Design the front plate that closes a welding positioner's control box and carries its controls. The operator wears gloves, and hands, spatter and grinding dust will mark the surface.

The box opening is 206 x 140 mm outside. From its middle, six M4 threads lie at x 0 and ±95 mm, y ±62 mm. Positive x points to the machine's front, where the welder stands.

The controls are two toggle switches with 12 mm threads and 21 mm sealing nuts, a speed potentiometer with a 10 mm thread and a 27 mm knob, and a fuse holder with a 12 mm thread. The box has a 14 mm lip behind the plate's long edges. Inside it 38 mm are free behind the plate, and the deepest control needs 34. An earth stud will be welded to the back. Annual quantity: 300.

Paint on this face would soon be scratched through, so I use bare stainless steel 304. It needs no finish and takes the welded earth stud. At 1.5 mm it holds the switches, and the potentiometer's short thread still reaches its nut.

The plate covers the whole box front, 206 x 140 mm, with 2 mm corner radii so that it does not catch gloves.

The toggles are used most, so they go at the welder's end, 51 mm from the middle and 59 mm apart. That leaves 38 mm between their nuts. The speed knob sits in the middle, about 59 mm from each toggle. The fuse, rarely touched, goes 53 mm to the other side.

Control holes are 0.3 mm over their threads, and the fixing holes are 4.5 mm. Everything is cut in one laser pass, with no bends.

The two toggles look alike, but the upper one sets the mode and the lower one the direction of turning, so on a plain plate a welder who mixes them up can make the table move unexpectedly. I therefore have letters 4 mm high laser-marked on the outer face, which leaves no ink or paint to scratch off. They stand at least 3 mm clear of the nuts and the knob.

The upper toggle is marked MODE, with PEDAL above it, OFF beside it and RUN below. At PEDAL the table turns only while the foot switch is pressed. The lower one is marked DIRECTION, with CW above, OFF beside and CCW below, as the welder sees the table from the front. I ask the wiring's designer to connect both toggles to match. The knob is marked SPEED, and the fuse FUSE and T 5 A 250 V.

The model, in CadQuery:

```python
"""Panel."""

import cadquery as cq

BOX_W = 206
BOX_H = 140
BOX_T = 1.5
PANEL_SCREWS = [(x, y) for x in (-95, 0, 95) for y in (-62, 62)]
TOGGLES, KNOB_AT, FUSE_AT = ((51, 29.5), (51, -29.5)), (0, 0), (-53, 0)
TOGGLE_THREAD, POT_THREAD, FUSE_THREAD = 12, 10, 12
CLEARANCE = {3: 3.4, 4: 4.5, 5: 5.5, 6: 6.6, 8: 9, 10: 11}
PANEL_HOLES = {"screws": (PANEL_SCREWS, CLEARANCE[4]), "toggle switches": (TOGGLES, TOGGLE_THREAD + 0.3),
               "potentiometer": ([KNOB_AT], POT_THREAD + 0.3), "fuse holder": ([FUSE_AT], FUSE_THREAD + 0.3)}

# Laser-marked on the outer face, 4 high, with no depth to model; the middle of each word:
#   MODE (51, 52), PEDAL (51, 45), OFF (70, 29.5), RUN (51, 14)
#   DIRECTION (51, -7), CW (51, -14), OFF (70, -29.5), CCW (51, -45)
#   SPEED (0, 20), FUSE (-53, 14), T 5 A 250 V (-53, -14)

panel = (
    cq.Workplane("XY")
    .box(BOX_W, BOX_H, BOX_T, centered=(True, True, False))
    .edges("|Z")
    .fillet(2)
)
for places, d in PANEL_HOLES.values():
    panel = panel.faces(">Z").workplane(origin=(0, 0, 0)).pushPoints(places).hole(d)

result = panel
```
